The upper arm of a robot is a flat metal blade on its outer side, with a cable running down the open inner side. A cover has to close that side.

- Datum: the arm's long axis, with z 0 at the shoulder drive's face and minus downward; x forward, y outward.
- Blade: inner face at y 21. Its edges run at x -17 and 29 at z -100, a little wider above. Two 3.4 holes at (x 12, z -42) and (x 6, z -138), with screw heads on the outside.
- A plate of 56 diameter closes the top down to z -8.
- Elbow drive: 82 diameter, axis along y at x 18.5, z -198, in a ring of 88.
- A 4 mm cable comes down the axis and leaves inward between z -90 and -125, near x 5.
- Sun, dust, knocks from falls; no other load.
- 150 a year.

The part carries nothing, and 150 a year would not pay for a mould, so it is printed. ASA stands sunlight, which matters on an outdoor track.

It is a shell with a 2.5 mm wall that follows the blade's outline. The sides stand straight from the blade to y 4, then round over to a crown about 31 mm inside the axis at the top, sloping 4 degrees so that the arm gets slimmer toward the elbow. It prints with its open rim on the bed and the crown upward; the flat inside of the crown needs support.

Two 8 mm posts reach from the crown to the blade. They have 2.3 mm holes, 12 deep, for 2.9 tapping screws, so no inserts are needed, and each hole ends in a cone that prints without support. The top stops 0.3 below the plate. The lower end is cut back to at least 46 mm from the elbow's axis, so it clears the ring by 2 mm or more. A slot of 10 x 40 in the crown lets the cable out.

CAD program (build123d, mm):

```python
"""Left arm cover."""

import math
from functools import cache
from build123d import *

PILOT = 2.3  # for a 2.9 tapping screw


def from_side(y, way, spots):
    """A face at y that looks left or right, and (x, z) spots on it."""
    return Plane((0, y, 0), x_dir=(1, 0, 0), z_dir=(0, way, 0)), [(x, -way * z) for x, z in spots]


def belt(circles, inset=0):
    """The face inside a belt that runs anticlockwise round circles (x, y, radius); one of negative radius presses in from outside."""
    insets = inset if isinstance(inset, list) else [inset] * len(circles)
    wheels, runs, edges = [(Vector(x, y), r - i) for (x, y, r), i in zip(circles, insets)], [], []
    for (a, ra), (b, rb) in zip(wheels, wheels[1:] + wheels[:1]):
        out = (b - a).normalized().rotate(Axis.Z, -math.degrees(math.acos((ra - rb) / (b - a).length)))
        runs.append((a + out * ra, b + out * rb))
    for before, run in zip(runs[-1:] + runs, runs):
        edges += [Edge.make_tangent_arc(before[1], before[1] - before[0], run[0]), Edge.make_line(*run)]
    return Face(Wire(edges))


def filleted(corners, radius=0):
    """The face of a polygon whose corners (x, y) or (x, y, radius) are rounded."""
    plain, ends, edges = [Vector(*c[:2]) for c in corners], [], []
    for k, corner in enumerate(corners):
        here, r = plain[k], corner[2] if len(corner) > 2 else radius
        back, on = (plain[k - 1] - here).normalized(), (plain[(k + 1) % len(plain)] - here).normalized()
        reach = r / math.tan(math.acos(back.dot(on)) / 2)
        ends.append((here + back * reach, here + on * reach))
        edges += [Edge.make_tangent_arc(ends[-1][0], -back, ends[-1][1])] if r else []
    return Face(Wire(edges + [Edge.make_line(a[1], b[0]) for a, b in zip(ends, ends[1:] + ends[:1])]))


def oblong(x0, x1, y0, y1, radius=0):
    return filleted([(x0, y0), (x1, y0), (x1, y1), (x0, y1)], radius)


def disc(x, y, radius):
    return Face(Wire.make_circle(radius, Plane((x, y, 0))))


PLANES = {"Z": lambda at: Plane.XY.offset(at), "Y": lambda at: Plane.XZ.offset(-at), "X": lambda at: Plane.YZ.offset(at)}
AXES = {"X": Vector(1, 0, 0), "Y": Vector(0, 1, 0), "Z": Vector(0, 0, 1)}


def prism(face, axis, start, end, mode=Mode.ADD):
    """Extrudes a face, drawn in the two other coordinates, along an axis."""
    extrude(PLANES[axis](start) * face, abs(end - start), dir=AXES[axis] * (end - start), mode=mode)


def domed(circles, insets, axis, start, band, crown, tilt=0, wall=0, mode=Mode.ADD):
    """A half shell's body: upright from start to band, then rounded in by insets to a flat crown, which may slope by tilt."""
    insets, sections = insets if isinstance(insets, list) else [insets] * len(circles), []
    for k in range(4):
        rise, draw = math.sin(math.radians(25 * k)) / math.sin(math.radians(75)), (1 - math.cos(math.radians(25 * k))) / (1 - math.cos(math.radians(75)))
        sections.append(PLANES[axis](band + (crown - band) * rise) * Rot(tilt * rise, 0, 0) * belt(circles, [wall + i * draw for i in insets]))
    add(Solid.make_loft([s.outer_wire() for s in sections]), mode=mode)
    prism(belt(circles, wall), axis, start, band, mode)


def chamfered(corners):
    """A lathe outline of (diameter, z) or (diameter, z, chamfer) corners, as (radius, z) points."""
    points, plain = [], [Vector(c[0] / 2, c[1]) for c in corners]
    for k, corner in enumerate(corners):
        here, ends = plain[k], (plain[k - 1], plain[(k + 1) % len(plain)])
        points += [here + (end - here).normalized() * corner[2] for end in ends] if len(corner) > 2 else [here]
    return [(p.X, p.Y) for p in points]


def turned(corners, plane=Plane.XY, mode=Mode.ADD):
    """Revolves a lathe outline about the plane's normal."""
    with BuildSketch(Plane(plane.origin, x_dir=plane.x_dir, z_dir=-plane.y_dir)) as outline:
        with BuildLine():
            Polyline(*chamfered(corners), close=True)
        make_face()
    revolve(outline.sketch, Axis(plane.origin, plane.z_dir), mode=mode)


def pilots(plane, spots, depth=12):
    """For tapping screws in printed pieces; they end in a cone that needs no support."""
    for spot in spots:
        turned([(0, 0), (PILOT, 0), (PILOT, -depth), (0, -depth - PILOT)], plane.shift_origin(plane.from_local_coords(spot)), Mode.SUBTRACT)


ELBOW_AT = (18.5, -198)  # x, z from the shoulder yaw flange
ARM_PLATE, ARM_RING = 8, 44
BLADE = 21  # the upper arm's blade lies outside this y, and its cover inside
ARM_OUTLINE = [(0, 10, 33), (-317, -100, -300), (*ELBOW_AT, ARM_RING), (48, -138, -20)]
ARM_COVER_SCREWS = [(12, -42), (6, -138)]
ARM_CABLE_SLOT = (0, 10, -128, -88)


@cache
def make_left_arm_cover():
    wall, crown, tilt, insets = 2.5, -31, -4, 16
    with BuildPart() as cover:
        domed(ARM_OUTLINE, insets, "Y", BLADE, 4, crown, -tilt)
        domed(ARM_OUTLINE, insets, "Y", BLADE, 4, crown + wall, -tilt, wall, Mode.SUBTRACT)
        for x, z in ARM_COVER_SCREWS:
            prism(disc(x, z, 4), "Y", BLADE, crown + wall / 2 + z * math.tan(math.radians(tilt)))
        pilots(*from_side(BLADE, 1, ARM_COVER_SCREWS))
        prism(oblong(-60, 60, -ARM_PLATE - 0.3, 60), "Y", -50, 50, Mode.SUBTRACT)
        prism(disc(*ELBOW_AT, ARM_RING + 2), "Y", -50, 50, Mode.SUBTRACT)
        prism(filleted([(-60, -260), (60, -260), (60, -153), (18, -153), (18, -158), (-60, -158)]), "Y", -50, 50, Mode.SUBTRACT)  # leaves no feather edge
        prism(oblong(*ARM_CABLE_SLOT, 4), "Y", -50, -10, Mode.SUBTRACT)
    return cover.part


result = make_left_arm_cover()
```
